- The lid of a welded box post that a screw jack raises and lowers; the post carries a shunter's coupler.
- Datum: the jack's axis; y points outward.
- Below, welded: the post's walls, with outer faces at x ±120, y -70 and y +164 mm. The side walls are 19 mm thick.
- Above, welded: a coupler clevis with cheeks at x ±92 to ±105, from y 27 outward. It pulls or pushes with 15 kN.
- Under the plate: the jack's nut, with a 76 mm flange and four M8 threads on a 58 mm circle at 45°.
- The nut's core floats 1.5 mm each way. At the top of the travel the spindle's 38 mm stop collar enters the plate from above.
- Jack force: 10 kN at most.
- Yearly need: 60.

Two things meet at the middle: the nut's flange hangs from the plate, and the spindle's collar must enter it. The hole is 43 mm, which leaves 2.5 mm round the collar. When the nut has floated its full 1.5 mm, 1 mm is still clear. That only works if the hole is true to the nut, so it and the four 9 mm screw holes are drilled in one jig after welding.

The plate is S355, plasma-cut to 240 × 234 mm, flush with the post's walls. The cheeks stand almost over the side walls, so the coupler's load passes down with little bending.

The jack does bend it: 10 kN in the middle of a 202 mm span makes 505 N m. Beside the hole 191 mm of plate remain, and at 25.4 mm thickness they see 25 MPa.

The part in CadQuery (millimetres):

```python
"""Post top."""

import cadquery as cq

T3 = 3.04
T25 = 25.4
CLEAR = {3: 3.4, 4: 4.5, 5: 5.5, 6: 6.6, 8: 9, 10: 11, 12: 13.5, 16: 17.5}  # ISO 273 medium
WALL_IN = 636
WALL_OUT = WALL_IN + T25
STRIP_T = T3
SPACER_T = 22.225
WAY_PAD_T = 8  # as faced on the welded frame
WAY_Y = WALL_OUT + WAY_PAD_T
SLOT_Y = WAY_Y + STRIP_T + SPACER_T / 2  # middle of the slot and of the slide plate
SLIDE_Y = SLOT_Y - T25 / 2
POST_HALF = 120
POST_FRONT_Y = 905
JACK_Y = 741
NUT_SCREWS = 58
COLLAR_HOLE = 43  # the jack's stop collar enters it, wherever the nut floats


top = (
    cq.Workplane("XY")
    .moveTo(0, (SLIDE_Y + POST_FRONT_Y) / 2 - JACK_Y)
    .rect(2 * POST_HALF, POST_FRONT_Y - SLIDE_Y)
    .moveTo(0, 0)  # the jack's screw and nut
    .circle(COLLAR_HOLE / 2)
    .polarArray(NUT_SCREWS / 2, 45, 360, 4)
    .circle(CLEAR[8] / 2)
    .extrude(T25)
)

result = top
```
